A table tennis robot hangs on the table by a flat tongue. The holes in the tongue's top need a neat cover that hands can brush over without catching.

Datum: centre of the tongue's round end, on its top face, z up.

- The top is flat to 42.6 mm from the centre round the end.
- In the centre is a 6.6 mm socket, 5.4 deep. A 3.3 mm hole goes through its 2 mm floor and can be reached from below; 2.9 x 9.5 mm thread-forming screws are in stock.
- Three 6.4 mm holes lie at radius 24, at 30, 150 and 270 degrees. They are free to 4 mm deep; other parts fill them below that.
- No load but knocks and wiping. Nothing may show from above.
- Yearly need: 3,000.

Nothing loads this cover, so it is a thin ABS moulding, parted at its rim. At 42 mm radius it stays just inside the flat part of the tongue's top. It is slightly dished, 3.8 mm high in the middle and nearly 5 near the rim, and about 2 mm thick, with a sloping edge on which a hand does not catch.

A 6.2 mm boss reaches 5.4 mm down to the floor of the central socket. The screw comes from below and ends 2.1 mm above the tongue's face. The pilot hole stops at 2.7, which leaves 1.1 mm of closed skin over it.

Three pegs, about 6.1 mm across, drop 3 mm into the outer holes and stop the button from turning on its single screw. They are hollow, so that the top has no thick spots to sink above them.

The part in OpenSCAD (millimetres):

```openscad
// Tongue button.

$fn = 96;

SMALL_PILOT = 2.3;
SMALL_BOSS = 6.2;
BUTTON_R = 42;
BUTTON_SUNK = 5.4;
TONGUE_PEGS = [for (a = [30, 150, 270]) 24 * [cos(a), sin(a)]];
PEG_ROOM = 6.4;
eps = 0.01;

function lean(height, draft) = height * tan(draft);

function unit(v) = v / norm(v);

// Points of an arc of radius r that rounds the corner tip between two neighbours.
function arc(before, tip, after, r, steps = 12) =
    let (
        come = unit(tip - before),
        go = unit(after - tip),
        half = acos(come * go) / 2,
        hand = sign(cross(come, go)),
        inward = unit(go - come),
        centre = tip + inward * r / cos(half)
    )
    [for (i = [0 : steps])
        let (t = hand * half * (2 * i / steps - 1))
        centre - r * [
            inward.x * cos(t) - inward.y * sin(t),
            inward.x * sin(t) + inward.y * cos(t)
        ]];

// A round boss or core pin of diameter d at start, which widens toward end.
module boss(at, start, end, d, draft) {
    height = abs(end - start);
    translate([at.x, at.y, start])
        mirror([0, 0, end < start ? 1 : 0])
            cylinder(h = height, r1 = d / 2, r2 = d / 2 + lean(height, draft));
}

module button() {
    dish = [20, 3.8];
    rim = [BUTTON_R - 5, 5];
    edge = [BUTTON_R - 0.1, 1.4];

    rotate_extrude($fn = 240)
        polygon(concat(
            [[0, 3.8]],
            arc([0, 3.8], dish, rim, 200),
            arc(dish, rim, edge, 1.5),
            [
                edge,
                [BUTTON_R, 0],
                [BUTTON_R - 2.4, 0],
                [BUTTON_R - 5.6, 2.8],
                [20, 1.8],
                [0, 1.8]
            ]
        ));
}

difference() {
    union() {
        button();
        // screw boss and hollow pegs
        boss([0, 0], -BUTTON_SUNK, 2.5, SMALL_BOSS, 1);
        for (at = TONGUE_PEGS)
            boss(at, -3, 2.5, PEG_ROOM - 0.3, 1);
    }

    // A cored hole for a thread-forming screw.
    boss([0, 0], -BUTTON_SUNK - 0.6, 2.7, SMALL_PILOT + 0.05, -0.55);
    for (at = TONGUE_PEGS)
        boss(at, 1.8, -3 - eps, 3.2, 1);
}
```
